For a robot's joint motor we need a hollow shaft, 120 a year. A pipe 25 mm across passes through it without touching. All positions are from the motor's front face.

Two ball bearings of 30 mm bore sit from 2 to 9 mm and from 49 to 56 mm behind it. A seal for a 30 mm shaft runs from 3.5 mm ahead to 0.5 mm behind. A gear input or pulley with a 29 mm bore sits from 4 to 18 mm ahead. The magnet rotor, of 32.55 mm bore, lies from 12 to 44 mm behind. A brake hub of 29 mm bore follows from 57 to 69 mm, then an encoder ring of 29.1 mm bore up to 73.6 mm. Peak torque is 4.5 N m. Speed reaches 5000 rpm with a pulley, and 4000 rpm with a gear input; only the latter has the seal.

The 26 mm bore leaves 0.5 mm round the pipe, and the 29 mm hubs fix the outside, so the ends are sleeves with a wall of only 1.5 mm. Torque hardly loads them: 4.5 N m gives under 3 MPa.

The press fits decide the material. I grind the ends to 29.045 mm, so that the hubs hold without keys, for which there is no wall. If a hub didn't give at all, the sleeve would be squeezed by 0.045/29, or about 325 MPa. Mild steel could yield at that. Quenched and tempered 42CrMo4 doesn't.

It is too soft for the seal, though. At 4000 rpm the lip rubs on the 30 mm journal at 6.3 m/s, which calls for about 55 HRC, and this steel has only about 30 HRC. The lip would wear a groove and let grease into the motor. So I have the front journal nitrided about 0.3 mm deep before it is ground, with no more than 0.05 mm a side left to grind off, and it must still have at least 600 HV, about 55 HRC, when it is finished. The rest is masked, as nitrided steel grows a little and the rotor's glue gap is only 0.02 mm a side.

The shaft is 91 mm long and turned from bar, and its front journal is nitrided. Journals and ends are then ground in one setting, so that bearings, seal and hubs run true together. Journals are 30.01 mm. Between them the shaft is 32.51 mm across, which gives each bearing a shoulder and the rotor a thin glue gap.

The part in OpenSCAD (millimetres):

```openscad
// Large motor shaft. Its front journal is nitrided 0.3 mm deep before it is ground, and has at least 600 HV when finished; the rest is masked.

$fn = 96;

stack = 36;
bearing = [30, 42, 7];
front = 9;
shield = 8;
brake = 12;
spacer = 6;
step = 4;
stub = 18;
bore = 26;
press = 0.045;
chamfer = 0.3;

// Along a motor, back from its front face: the stator's front, the shield's two faces, the board.
stator = -front - 2;
end = stator - stack - 2;
back = end - shield;
board = back - brake - spacer;
tail = board + 2;

stub_d = bearing[0] - 1;
journal_r = bearing[0] / 2 + 0.005;
collar_r = journal_r + 1.25;
stub_r = (stub_d + press) / 2;
bore_r = bore / 2;

module motor_shaft() {
    rotate_extrude()
        polygon([
            [bore_r, stub - chamfer],
            [bore_r + chamfer, stub],
            [stub_r - chamfer, stub],
            [stub_r, stub - chamfer],
            [stub_r, step],
            [journal_r, step],
            [journal_r, -front],
            [collar_r, -front],
            [collar_r, end],
            [journal_r, end],
            [journal_r, back],
            [stub_r, back],
            [stub_r, tail + chamfer],
            [stub_r - chamfer, tail],
            [bore_r + chamfer, tail],
            [bore_r, tail + chamfer]
        ]);
}

motor_shaft();
```
